Inside an oil-filled transformer, one conductor joins the top of the middle low-voltage coil to its terminal stem.

Datum: the limb's axis at the coil's top. y is toward the terminals, z is up.
- Start: joined to the coil's end at y = 107, z = 0. The coil wall runs from y = 95 to 119.
- A 40 mm thick board lies on the coils. Its notch is 50 mm wide and open from y = 102 outward.
- A steel clamp lies on the board, from z = 40 to 160, and reaches out to y = 132.
- The 10 kV coil reaches y = 160 at z = 0; keep at least 11 mm above it.
- End: the stem's flat flag, 40 mm wide, its outer face at y = 158, from z = 270 up to a collar at z = 315.
- Tank wall at y = 210.
- 578 A continuous, in oil that may reach 95 °C.
- 120 a year.

Copper flat bar, 40 x 6 mm, gives 240 mm² and 2.4 A/mm², which the oil cools easily. It needs no joint between coil and stem; three straight runs and two bends reach from one to the other.

The bar rises from the coil at y = 107 inside the board's notch, with 5 mm free on each side. It then turns outward, 6 mm below the clamp. Its underside is 28 mm above the coils there, more than twice the distance asked for over the 10 kV winding. At y = 161 it turns up again, which puts its inner face exactly on the stem's flag.

It stops at z = 310, 5 mm below the collar. The lap is therefore 40 x 40 mm, or 0.36 A/mm² through the braze. The outer face is 46 mm from the tank wall. Both bends have an inside radius of 6 mm, one thickness, and both lie across the bar's flat side.

The model, in build123d:

```python
"""Middle lead. The origin is the brief's, but the terminals lie toward -y here."""

import math
from build123d import *

BASE_W = 46
SKID_Z = 250
TANK_H = 980
TANK_FLOOR_T = 6
RIM_T = 8
TANK_Z = SKID_Z + BASE_W + TANK_FLOOR_T
LID_Z = TANK_Z + TANK_H + RIM_T
PACKETS = ((170, 58), (150, 98), (120, 134), (80, 160))  # width and stack of the core's steps
YOKE_H = PACKETS[0][0]
LIMB_PITCH, COIL_H, BOARD_T = 340, 410, 40
CORE_PAD = (2 * LIMB_PITCH, 100, 15)
WINDOW_Z = TANK_Z + CORE_PAD[2] + YOKE_H
COIL_Z = WINDOW_Z + BOARD_T
COIL_TOP = COIL_Z + COIL_H
TAIL_RISE = 31
LEAD_W = 40
LEAD_T = 6
TAIL_Y = 107
LV_ROW = -155
COLLAR_H = 8
LV_RING_H = 30
LV_STEM_Z = LID_Z - LV_RING_H
SIDES = (-1, 1)


def strip(line, thick, radius=None):
    """The section of a folded strip about its middle line; the inside radius (or a list of them) is one thickness unless given."""
    radii = radius if isinstance(radius, list) else [radius or thick] * len(line)
    points = [Vector(p) for p in line]
    ways = [(b - a).normalized() for a, b in zip(points, points[1:])]
    edges, ends = [], []
    for side in SIDES:
        out = [Vector(-w.Y, w.X) * side * thick / 2 for w in ways]
        last = points[0] + out[0]
        ends.append((last, points[-1] + out[-1]))
        for k, corner in enumerate(points[1:-1]):
            back = (radii[k] + thick / 2) * math.tan(math.radians(ways[k].get_angle(ways[k + 1])) / 2)
            start, end = corner - ways[k] * back + out[k], corner + ways[k + 1] * back + out[k + 1]
            if (start - last).length > 1e-6:
                edges.append(Edge.make_line(last, start))
            edges.append(Edge.make_tangent_arc(start, ways[k], end))
            last = end
        edges.append(Edge.make_line(last, ends[-1][1]))
    return Face(Wire(edges + [Edge.make_line(a, b) for a, b in zip(*ends)]))


def fold(plane, line, thick, width, radius=None):
    """A folded strip whose section lies in the plane, half its width to each side."""
    extrude(plane * strip(line, thick, radius), amount=width / 2, both=True)


RISER_TOP = LV_STEM_Z - COLLAR_H - 5
row = LV_ROW - LEAD_T
height = RISER_TOP - COIL_TOP

with BuildPart() as part:
    fold(Plane.YZ, [(-TAIL_Y, 0), (-TAIL_Y, TAIL_RISE), (row, TAIL_RISE), (row, height)], LEAD_T, LEAD_W)

result = part.part
```
